A toy robot's left upper arm is split on its middle plane, and this is the outer half. The datum is the shoulder's lift axis on that plane: x outward, y back, z up.

The shoulder has a pin of up to 5.1 mm along y through the datum, in a gap from y -6.1 to 5 that also holds a rubber ring of 1.5 mm cord in front. The arm leaves through a slot 10.7 mm wide, whose ends stop it 5 mm from its centre line. The shoulder's shell reaches up to 14.1 mm from the datum along the arm.

The elbow axis runs along x at y -2.5, z -30. The forearm's tongue fills x -5 to 5, has a 5.18 mm eye and turns 90° forward; flats 6.3 mm from the axis at x 0, drafted 1°, stop it. The forearm's wider body begins 7 mm from the axis. A ring 5 x 1.5 on its outer side brakes it.

The inner half has sockets of 4.4 mm, 0.8 mm deep, for 2.2 mm screws: at y 0, z -19.2, opening at x 0, and on the elbow axis, opening at x -5.

Pull: 70 N along the arm. 100,000 a year.

I mould this half in ABS with 1.5 mm walls, so that pivot, fork and screw bosses come in one shot.

At the top is half a hub, 13 mm across and 10 mm long, with half of a 5.2 mm eye. Were it solid, the 3.9 mm of ABS round the eye would sink, and cool about seven times as slowly as the 1.5 mm walls. So it is cored along x from the split, to an outer wall of 1.5 mm and ends of 1.9 mm, and the neck's keel rib runs up through it to hold the eye's middle. Beside the pin that leaves 28 mm², with its centroid 4.8 mm off the arm's axis. As a curved beam the hub would carry 70 N alone at 2.5 MPa of tension and 30 MPa of bending, 32 MPa together. Below it the neck is half a tube of 10 mm. Its section is about 20 mm², with its centroid 2.7 mm off the arm's axis. So even alone it would carry 70 N at 3.5 MPa of tension and 14 MPa of bending, 18 MPa together, where ABS yields at about 40 MPa. A 1.5 mm keel rib inside stiffens it. A pull across the arm at the lift stop remains its weak case.

The elbow pin is moulded on and ends in a 4.1 mm spigot for the inner half's socket. The face round its root stands at x 6.1, which squeezes the 1.5 mm ring into 1.1 mm. Behind that face the ABS is 3.4 mm thick round the screw's hole, on a 1.5 mm wall, so it will sink on the arm's outside. Before the mould is cut, the face must be broken up into eight 1 mm ribs round the pin, and the ring's grip on them tried. The model below doesn't have this change yet: its face is unbroken.

The fork's roof leans 3.5 degrees, because the mould halves shut there. At its deep end it lies 0.1 mm above the tongue's flats, so it stops the elbow at both ends.

CAD program (CadQuery, mm):

```python
"""Upper arm outer left."""

import math
import cadquery as cq

THIN = 1.5
DRAFT, RIB_DRAFT = 1.0, 0.7
SHUT_OFF = 3.5  # the sides of a notch in a rim lean so much, because the mould's halves shut on each other there
SEAM = 0.1  # each rim stands back from the split, so that the bosses seat first
SPIGOT = 0.8
SMALL = dict(pilot=1.7, boss=4.4)  # TAPPING 2.2x6.5

# Outlines and places are given as u = y, v = z, with heights w = x from the split.


def tan(a):
    return math.tan(math.radians(a))


def oblong(u0, u1, v0, v1):
    return [(u0, v0), (u1, v0), (u1, v1), (u0, v1)]


def outline(corners, inset, w):
    """A closed wire through counterclockwise corners (u, v, radius), moved in by inset, at height w."""
    p = [cq.Vector(c[0], c[1], 0) for c in corners]
    runs = []
    for a, b, c, corner in zip(p[-1:] + p, p, p[1:] + p[:1], corners):
        d1, d2 = (b - a).normalized(), (c - b).normalized()
        n1, n2 = (cq.Vector(-d.y, d.x, 0) for d in (d1, d2))
        tip = b + (n1 + n2) * (inset / (1 + n1.dot(n2)))
        run = [tip]
        if len(corner) > 2:
            r = corner[2] - inset
            half = math.acos(d1.dot(d2)) / 2
            run = [
                tip - d1 * (r * math.tan(half)),
                tip + (d2 - d1).normalized() * (r * (1 / math.cos(half) - 1)),
                tip + d2 * (r * math.tan(half)),
            ]
        runs.append([cq.Vector(w, q.x, q.y) for q in run])
    edges = []
    for run, after in zip(runs, runs[1:] + runs[:1]):
        if len(run) > 1:
            edges.append(cq.Edge.makeThreePointArc(*run))
        edges.append(cq.Edge.makeLine(run[-1], after[0]))
    return cq.Wire.assembleEdges(edges)


def pad(corners, w0, w1, inset=0.0, draft=DRAFT):
    """An extrusion that has its outline at w0 and narrows toward w1."""
    levels = [(w0, inset), (w1, inset + abs(w1 - w0) * tan(draft))]
    return cq.Workplane(obj=cq.Solid.makeLoft([outline(corners, i, w) for w, i in levels], True))


def rib(corners, tip, root):
    """An extrusion that has its outline at its tip and widens toward its root."""
    return pad(corners, tip, root, draft=-RIB_DRAFT)


def trim(corners, inset=0.0, height=40, draft=DRAFT):
    """The drafted prism that gives a half shell its edge; it has its outline at the split."""
    return pad(corners, -3, height, inset - 3 * tan(draft), draft)


def notch(corners, height):
    """A notch in a rim whose sides lean for the shut-off; at its top it is as wide as a plainly drafted one."""
    return trim(corners, -height * (tan(SHUT_OFF) - tan(DRAFT)), height, SHUT_OFF)


def post(at, d, tip, root, draft=RIB_DRAFT):
    """A round boss, pin or hole of diameter d at its tip that widens toward its root."""
    high = abs(root - tip)
    base = cq.Plane((tip, *at), (0, 1, 0), (math.copysign(1, root - tip), 0, 0))
    cone = cq.Solid.makeCone(d / 2, d / 2 + high * tan(draft), high)
    return cq.Workplane(obj=cone.moved(cq.Location(base)))


def hole(at, d, mouth, floor):
    """A cored hole of diameter d at its mouth that narrows toward its floor."""
    return post(at, d, mouth, floor, -RIB_DRAFT)


def turned(profile, axis):
    """A profile (radius, height) revolved about an axis."""
    seam = cq.Vector(-1, 0, 0)
    plane = cq.Plane((0, 0, 0), seam, seam.cross(cq.Vector(*axis)))
    return cq.Workplane(plane).polyline(profile).close().revolve(360, (0, 0, 0), (0, 1, 0))


def flowing(rows, count):
    """Rows at even steps, on curves that pass through the given ones and never overshoot them."""
    steps = [math.hypot(b[0] - a[0], max(abs(q - p) for p, q in zip(a[1:4], b[1:4]))) for a, b in zip(rows, rows[1:])]
    rates = [[(q - p) / h for p, q in zip(a, b)] for a, b, h in zip(rows, rows[1:], steps)]
    slopes = [rates[0], *([2 * p * q / (p + q) if p * q > 0 else 0 for p, q in zip(a, b)] for a, b in zip(rates, rates[1:])), rates[-1]]
    run, out = [0], []
    for h in steps:
        run.append(run[-1] + h)
    for i in range(count):
        s = run[-1] * i / (count - 1)
        k = min(sum(start <= s for start in run), len(steps)) - 1
        t, h = (s - run[k]) / steps[k], steps[k]
        out.append([(1 + 2 * t) * (1 - t) ** 2 * a + t * (1 - t) ** 2 * h * p + t * t * (3 - 2 * t) * b + t * t * (t - 1) * h * q
                    for a, b, p, q in zip(rows[k], rows[k + 1], slopes[k], slopes[k + 1])])
    return out


def shrunk(rows, inset):
    """The rows of the surface that lies inset inside the given one."""
    fine, out = flowing(rows, 240), []
    first, last = fine[0][0], fine[-1][0]
    for row in fine[::3] + fine[-1:]:
        v = row[0] + 0.97 * inset * (first + last - 2 * row[0]) / (last - first)
        near = [(r, math.sqrt(inset ** 2 - (r[0] - v) ** 2)) for r in fine if abs(r[0] - v) < abs(inset)] or [(row, inset)]
        u0, u1, high = max(r[1] + k for r, k in near), min(r[2] - k for r, k in near), min(r[3] - k for r, k in near)
        if u1 - u0 > 1.6 and high > 0.8:
            out.append([v, u0, u1, high, row[4]])
    return out


def gable(v, u0, u1, high, bevel, base, slope):
    """Half a section with flat sides and a bevel along each edge."""
    lean, eaves = slope * high, high - 0.65 * bevel
    points = [(base, u1), (eaves, u1 - lean), (high, u1 - bevel), (high, u0 + bevel), (eaves, u0 + lean), (base, u0)]
    return cq.Wire.makePolygon([cq.Vector(w, u, v) for w, u in points], close=True)


def hull(rows, inset=0.0, count=22):
    """A smooth half body through rows (v, u0, u1, height, bevel)."""
    rows = [(*r[:4], r[4] - 0.55 * inset) for r in rows]
    rows = flowing(shrunk(rows, inset) if inset else rows, count)
    near = [(rows[max(k - 1, 0)], rows[min(k + 1, count - 1)]) for k in range(count)]
    steep = [min(math.hypot(1, max(abs(b[1] - a[1]), abs(b[2] - a[2])) / (b[0] - a[0])), 4) for a, b in near]
    sections = [gable(*row, -(1 + 0.2 * inset), tan(1.5) * k) for row, k in zip(rows, steep)]
    return cq.Workplane(obj=cq.Solid.makeLoft(sections))


def ceiling(room, at):
    """How far the room of a half shell reaches from the split at a place."""
    ray = cq.Edge.makeLine(cq.Vector(0, *at), cq.Vector(40, *at))
    return max(v.X for v in ray.intersect(room.val()).Vertices())


def spigot(at, face=0):
    return post(at, SMALL["boss"] - 0.3, -face - SPIGOT, (1 if face else 0.5) - face, 5)


def pilot(at, room, mouth=-SPIGOT):
    """A pilot hole, cored down to the wall."""
    return hole(at, SMALL["pilot"] + 0.1, mouth - 1, min(ceiling(room, at), mouth + 10 * SMALL["pilot"]))


ELBOW = (-2.5, -30)
PIVOT = 5
RING_GAP = 1.1
ARM_HUB_D, ARM_NECK_D = 13, 10
UPPER_ARM_ROWS = [(-40, -10, 9, 9.6, 3), (-24, -10, 10, 10, 3), (-19.3, -11.2, 10, 10, 3), (-17.3, -9.2, 8.6, 8.4, 3.4), (-14.3, -5.9, 5.9, 5.9, 3), (-12, -5.6, 5.6, 5.6, 2.8)]
UPPER_ARM_EDGE = [(-13, -14.2), (-13, -23.2), (-9.2, -23.2), (-9.2, -36.8, 6.7), (13, -36.8), (13, -14.2)]
FORK_Z, FORK_X, TONGUE_X, UPPER_ARM_SCREW = -23.6, 5.2, 5, (0, -19.2)
HUB_FACE = ARM_NECK_D / 2


def upper_arm_form(inset):
    r = ARM_NECK_D / 2 - inset
    neck = turned([(0, -18), (r, -18), (r, -5 + 1.1 * inset), (0, -4.9 + 1.1 * inset)], (0, 0, 1))  # its room opens into the hub's
    return hull(UPPER_ARM_ROWS, inset).intersect(trim(UPPER_ARM_EDGE, inset)).union(neck)


def make_upper_arm_outer_left():
    r = ARM_HUB_D / 2
    hub = turned([(0, -HUB_FACE - 0.02), (r, -HUB_FACE + 0.1), (r, HUB_FACE - 0.1), (0, HUB_FACE + 0.02)], (0, 1, 0))
    hollow = turned([(0, 1.9 - HUB_FACE), (r - THIN, 2 - HUB_FACE), (r - THIN, HUB_FACE - 2), (0, HUB_FACE - 1.9)], (0, 1, 0))  # cores the hub, whose ends and keel hold the eye
    web = rib(oblong(-12, 12, FORK_Z - 0.3, FORK_Z + 1.2), -5, 12)
    keel = rib(oblong(-0.7, 0.7, UPPER_ARM_SCREW[1], r), -6, 12)  # stiffens the neck against the lift stops, and runs on through the hub
    boss = post(UPPER_ARM_SCREW, SMALL["boss"], -3, 40)
    ring_seat = post(ELBOW, 8.2, TONGUE_X + RING_GAP, 12)

    # The skin less its room, with bosses and ribs standing in it, cut off at the seam
    room = upper_arm_form(THIN)
    core = room.union(hollow).cut(web).cut(keel).cut(boss).cut(ring_seat)
    beyond = cq.Workplane("YZ", origin=(-20, 0, 0)).rect(300, 300).extrude(20 + SEAM)
    part = upper_arm_form(0).union(hub).cut(beyond).cut(core)

    fork_gap = notch(oblong(-14, 14, -42, FORK_Z), FORK_X)
    lift_eye = cq.Workplane("XZ").workplane(offset=-7).circle((PIVOT + 0.2) / 2).extrude(14)
    part = part.cut(fork_gap).cut(lift_eye)

    # A pivot from the seat of its friction ring through the fork's eye, and the spigot at its end
    pivot = hole(ELBOW, PIVOT + 0.13, TONGUE_X + RING_GAP + 1, 0.05 - TONGUE_X)
    part = part.union(spigot(UPPER_ARM_SCREW)).union(pivot).union(spigot(ELBOW, TONGUE_X))

    return part.cut(pilot(UPPER_ARM_SCREW, room)).cut(pilot(ELBOW, room, -TONGUE_X - SPIGOT))


result = make_upper_arm_outer_left()
```
